A robot's base must not turn past its end and tear its cables. A block under the turning drive plate has to strike a fixed pin.

- Plate: 8 mm thick, flat underside, which is the datum; screws can be reached from above, but beyond a radius of 190 mm the turret covers the plate, and their heads must stay inside that.
- Pin: 16 mm across, on a radius of 185 mm round the turning axis. Its top is 9.1 mm below the plate.
- Contact is to come between 172.5° and 176° either way from the position opposite the pin.
- Room: 18 mm below the plate, between radii of 170 and 210 mm.
- Force: 1.8 kN from the drive at its peak, and about 9 kN in a full-speed crash (estimate). The pin may bend; the block may not.
- One per robot, 60 a year.

The block has to outlast the pin, so it is C45, milled from flat bar and blackened.

Its base is 66 x 24 x 8 mm and passes 1.1 mm above the pin. Only a nose in the middle reaches down to 16 mm, overlapping the pin by 6.9 mm. The nose is 16 mm long in the direction of travel: with the pin's radius that makes 16 mm at 185, or 5°, so contact comes at 175° both ways.

In a crash 9 kN acts 4.5 mm below the nose's root. Over a section of 24 x 16 mm that is 9,000 × 4.5 / 1,024 = 40 MPa, far below yield.

Two M8 screws from above, 48 mm apart, enter threads through the base. The long base spreads them, so the tipping moment of 9 kN × 12.5 mm pulls on a screw with only about 2 kN.

The model, in CadQuery:

```python
"""Stop block. z = 0 is the plate's underside. The origin lies 184 mm from the turning axis; x runs along the travel and +y points to the axis, which keeps the screw heads clear of the turret."""

import cadquery as cq

BLOCK = (66, 24, 8)
BLOCK_NOSE = (16, 8)
BLOCK_SCREWS = [(-24, 4), (24, 4)]

length, width, height = BLOCK
nose = cq.Workplane("XY").rect(BLOCK_NOSE[0], width).extrude(-(height + BLOCK_NOSE[1]))
block = (
    cq.Workplane("XY")
    .rect(length, width)
    .extrude(-height)
    .union(nose)
    .pushPoints(BLOCK_SCREWS)
    .hole(8, height)
)

result = block
```
